- Holds the pilot's camera in the nose of a racing quadcopter and lets it tilt from 0 to 40° up.
- Datum: the deck's upper face, midway between two 2.9 mm holes in it, which lie 7.4 mm apart across the craft.
- Camera: 16 mm wide, an M2 thread in each side. Round this pivot it reaches 3.3 mm forward, 2.7 mm back, 11 mm down and 2.5 mm up, plus a lens in front.
- Pivot axis: 13.2 mm above the deck and 1.7 mm behind the datum.
- The pivot screws have 5 mm spring washers, whose friction holds the tilt.
- Room: 33 mm between posts at the sides, 20 mm up to the roof plate.
- Tools reach the deck's two holes from below only.
- The camera weighs under 5 g; crashes come nose first.
- 1,000 a year.

Two cheeks and a floor are one bent strip, so this is a U of 1 mm 5052-H32, laser-cut and folded. This alloy takes a 1 mm inside radius, where a harder one might crack.

The cheeks stand 16 mm apart, the camera's own width, so the pivot screws can clamp it without bending them far. They are 16 mm high and 11 mm long. The 2.2 mm pivot holes keep at least 1.4 mm of metal to the edge. The top front corners are cut off at 6 mm.

The floor's upper face lies 12.2 mm under the pivot. The camera's lower rear corner swings at √(11² + 2.7²) = 11.3 mm, so only 0.9 mm is free and no screw head fits beneath it. The floor therefore has two 2.5 mm holes for studs pressed in flush, whose nuts go on from below. The holes stay 2 mm clear of the bends, where the sheet is still flat.

The part in CadQuery (millimetres):

```python
"""Camera bracket. The nose points to -x; the brief's datum lies at (-51.5, 0, 0)."""

import cadquery as cq

M2_CLEAR = 2.2
PLATE_T = 1.0
ARM_T = 4.0
Z_BOTTOM = 3.0  # the Z_ heights, and the pivot's in CAM_PIVOT, count from the ground
Z_ARM = Z_BOTTOM + PLATE_T
Z_MIDDLE = Z_ARM + ARM_T
Z_DECK = Z_MIDDLE + PLATE_T
CAM_PIVOT = (-49.8, Z_DECK + 13.2)
CAM_W = 16
BRACKET_T, BRACKET_FRONT, BRACKET_BACK, BRACKET_H, BRACKET_BEVEL = 1.0, -58.3, -47.3, 16, 6
BRACKET_R = 1.0  # bend radius
BRACKET_STUDS, BRACKET_STUD_D = [(-51.5, -3.7), (-51.5, 3.7)], 2.5

half = CAM_W / 2 + BRACKET_T
channel = (
    cq.Workplane("XY")
    .box(BRACKET_BACK - BRACKET_FRONT, CAM_W, BRACKET_H, centered=(False, True, False))
    .edges("|X and <Z")
    .fillet(BRACKET_R)
    .translate((BRACKET_FRONT, 0, BRACKET_T))
)
studs = cq.Workplane("XY").pushPoints(BRACKET_STUDS).circle(BRACKET_STUD_D / 2).extrude(BRACKET_H)

result = (
    cq.Workplane("XZ")
    .polyline([
        (BRACKET_FRONT, 0),
        (BRACKET_BACK, 0),
        (BRACKET_BACK, BRACKET_H),
        (BRACKET_FRONT + BRACKET_BEVEL, BRACKET_H),
        (BRACKET_FRONT, BRACKET_H - BRACKET_BEVEL),
    ])
    .close()
    .moveTo(CAM_PIVOT[0], CAM_PIVOT[1] - Z_DECK)
    .circle(M2_CLEAR / 2)
    .extrude(half, both=True)
    .edges("|X and <Z")
    .fillet(BRACKET_R + BRACKET_T)
    .cut(channel)
    .cut(studs)
)
```
